- Two of these, face to face, hold a drone's four main battery leads under its hub, so that a pull doesn't reach the bolted lugs.
- Datum: the middle of the plane where the two meet.
- Leads: 9 mm over soft silicone insulation, parallel to y, with axes in that plane at x = −15, −5, 5 and 15 mm.
- Above, two round spacers with M3 threads end 8 mm over the plane, at x = ±25 mm.
- The leads must not slip, and their insulation must not be cut.
- Outdoors, with vibration from the rotors.
- 200 a year.

Both halves can be one shape, because the leads' axes lie in the joint. Each half is a block of 60 × 12 × 8 mm with four half-round grooves. Its 8 mm thickness reaches from the joint to the spacers.

The grooves are 8.6 mm across for 9 mm leads. Once the halves touch, each lead is squeezed by 0.4 mm and no further, however hard the screws are turned. The grooves leave ribs of 1.4 mm between the leads and 3.7 mm of material behind them.

Two 3.4 mm holes pass M3 screws straight through both halves into the spacers. PA12 insulates and has no metal edge to cut the silicone. But the leads are 0.4 mm wider than the grooves: square edges could nip the soft silicone as the halves close, and cut into it as the leads shake. So the grooves' edges are rounded: by 0.5 mm along the joint, which leaves the ribs 0.45 mm of flat, and by 0.4 mm at both ends of each groove. Both rounds reach past the 0.2 mm by which a lead is too wide on each side. The joint's is the larger, so that the ends' can run on round the corners where they meet. Printing needs no tool for so small a number.

The part in CadQuery (millimetres):

```python
"""Lead clamp."""

import cadquery as cq

CLEAR = {3: 3.4, 4: 4.5, 5: 5.5, 6: 6.6}
LEAD_GRIP = 8.6
GROOVE_ROUND = (0.5, 0.4)  # of the grooves' edges: along the joint, at the ends
LEAD_ROW = (-15, -5, 5, 15)
LEAD_CLAMP = (60, 12, 8)
LEAD_CLAMP_SCREW = 25


def clamp_half(width, length, thick):
    """Two of these, face to face, squeeze the jackets of the main leads."""
    grooves = (
        cq.Workplane("XZ")
        .pushPoints([(x, 0) for x in LEAD_ROW])
        .circle(LEAD_GRIP / 2)
        .extrude(length / 2, both=True)
    )
    half = (
        cq.Workplane("XY")
        .box(width, length, thick, centered=(True, True, False))
        .edges("|Z")
        .fillet(2)
        .faces(">Z")
        .workplane()
        .pushPoints([(LEAD_CLAMP_SCREW, 0), (-LEAD_CLAMP_SCREW, 0)])
        .hole(CLEAR[3])
        .cut(grooves)
    )
    # no square edge presses on the silicone; the ends' round runs on round the outside of the joint's face
    half = half.edges("|Y").filter(lambda e: abs(e.Center().x) < LEAD_CLAMP_SCREW).fillet(GROOVE_ROUND[0])
    return (
        half.edges("%CIRCLE")
        .filter(lambda e: abs(e.radius() - LEAD_GRIP / 2) < 0.001)
        .fillet(GROOVE_ROUND[1])
    )


result = clamp_half(*LEAD_CLAMP)
```
